Four fixed lines, three of 13 mm and one of 20 mm, run under the deck of a hanging robot, close above a rotating stop lug. Keep them off it.

Datum: the slew axis and the deck's top face; X points square to one side of the deck.
- The lines come down through the deck between radius 378 mm at −17° and 431 mm at 26°. They rise again round radius 390 mm at 60°. Between, they run in arcs of 358 to 420 mm radius. The 20 mm line is the water-glycol return hose; the others are cables.
- Their fittings end 36 mm below the datum face.
- The lug sweeps out to radius 372 mm; its top is 121 mm below the datum face.
- The slewing ring, radius 308 mm, fills the middle.
- The deck's skirt, 304 steel, has its inner face at x 521 mm, from 80 to 180 mm down.

Wet, splashed and submerged; two a year.

The lines weigh little; the task is to cover the sweep of the lug in a thin space. A flat tray of 5 mm 304, laser-cut, is welded to the skirt along one straight edge 400 mm long. It needs no other support, so nothing stands in the lug's way.

Its underside lies 115 mm below the deck's top face, which leaves 6 mm over the lug. That is little for a plate held by one edge: if the weld pulls it 1° down, its farthest corner, 414 mm from the skirt, drops 7 mm. So before first use, with the lines tied, the lug is turned past the whole tray, and the tray is bent up wherever less than 3 mm is left under it or its ties. Its upper face is 74 mm below the ends of the fittings, room for the 13 mm cables to bend from upright to level at a radius of 67 mm, five times their diameter. The 20 mm hose would get only 64 mm, and even a textile-braided return hose of that size takes 70 to 90 mm. It must leave its fitting through a 90° hose end.

The inner edge is an arc of 325 mm radius. Seen from above, it passes 17 mm outside the slewing ring and still lies inside the innermost line at 358 mm. The outline reaches round to the place where the lines rise.

Sixteen 12 mm holes in two arcs, at 342 and 445 mm, lie on either side of the bundle. Ties go through them, and water drains. The ties' straps cross beneath the tray, over the lug, and take up to 2 mm of the gap; their heads must stay on top.

CAD program (FreeCAD, mm):

```python
"""Riser tray. The lines from the bulkheads to the riser lie on it, tied through its drain holes, and the stop lug passes beneath. X points to the skirt that it is welded to. Z counts from the tray's underside, 115 mm below the deck's top face."""

import math
import FreeCAD as App
import Part
from FreeCAD import Vector

DECK_LONG = 1255
DECK_SHORT = 345
SKIRT_W = 40
TO_SIDE = (DECK_LONG + 2 * DECK_SHORT) / (2 * math.sqrt(3))
BULKHEADS = [(260, -275), (305, -250), (372, -150), (430, -30), *[(-345 - 25 * k, -225 + 43 * k) for k in range(6)]]
GLAND_PLATES = {"left": (-30, 382, 40, BULKHEADS[:4]), "right": (210, 411, -102, BULKHEADS[4:])}  # heading, distance out, shift along the side, what it carries
RISER_ANGLE = 30
TRAY_T = 5
TRAY_R = 325


def polar(r, angle, about=(0, 0)):
    return about[0] + r * math.cos(math.radians(angle)), about[1] + r * math.sin(math.radians(angle))


def discs(points, d):
    return [Part.makeCylinder(d / 2, TRAY_T, Vector(x, y, 0)) for x, y in points]


skirt_face, facing = TO_SIDE - SKIRT_W, GLAND_PLATES["left"][0]

# The two sides that run towards the origin end on the arc
arc_start = Vector(290, -170, 0).normalize() * TRAY_R
arc_end = Vector(140, 400, 0).normalize() * TRAY_R
sides = Part.makePolygon([
    arc_start,
    Vector(290, -170, 0),
    Vector(skirt_face, -170, 0),
    Vector(skirt_face, 230, 0),
    Vector(250, 400, 0),
    Vector(140, 400, 0),
    arc_end,
])
arc = Part.Arc(arc_end, Vector(TRAY_R, 0, 0), arc_start).toShape()
tray = Part.Face(Part.Wire(sides.Edges + [arc])).extrude(Vector(0, 0, TRAY_T))
tray = tray.cut(discs([polar(r, a - facing) for r in (TRAY_R + 17, TRAY_R + 120) for a in range(-40, RISER_ANGLE + 1, 10)], 12))

result = tray
Part.show(result)
```
